Job: a soft landing for the aluminium beam of a record cleaning arm when the owner parks it. It should be quiet, leave no marks, and keep the beam from sliding off.

It goes on the end of a level steel wire, 2.0 mm across, with 8.5 mm of straight length before a bend. The wire's end has a 0.2 mm chamfer. The tip must stay on without glue and cover the wire's end.

The beam comes down across it with a shallow metal channel, 11.4 mm wide inside, whose two lips must drop over the ends of the tip. The channel arrives 10.5° off square. Leave some play on both sides, since people park by eye.

The beam rests with about 7 g; a hand may press with 10 N. Indoors, in sight, 10,000 a year.

Soft, quiet and able to grip a wire by its own stretch: that is rubber. EPDM keeps its spring with age, and a simple mould suits the shape.

The bore is 1.7 mm across, so the 2 mm wire stretches it by 0.3 mm, and no glue is needed. It is 8.5 mm deep and takes up all of the straight wire.

Outside, the tip is 4 mm across and 10 mm long. The wall is an even 1.15 mm, and 1.5 mm of rubber closes the end over the wire. The length follows from the channel. Lying 10.5° askew, the tip takes up 10 × cos 10.5° + 4 × sin 10.5° = 10.6 mm of the 11.4 mm, which leaves 0.4 mm on each side for parking by eye. The closed end has a 0.5 mm radius; the open end stays square against the bend.

The model, in CadQuery:

```python
"""Rest tip."""

import cadquery as cq

TIP_D, TIP_L, TIP_EDGE = 4, 10, 0.5
TIP_BORE_D, TIP_BORE_DEPTH = 1.7, 8.5  # stretched over the wire

result = (
    cq.Workplane("XY")
    .circle(TIP_D / 2)
    .extrude(TIP_L)
    .faces(">Z")
    .edges()
    .fillet(TIP_EDGE)
    .cut(cq.Workplane("XY").circle(TIP_BORE_D / 2).extrude(TIP_BORE_DEPTH))
)
```
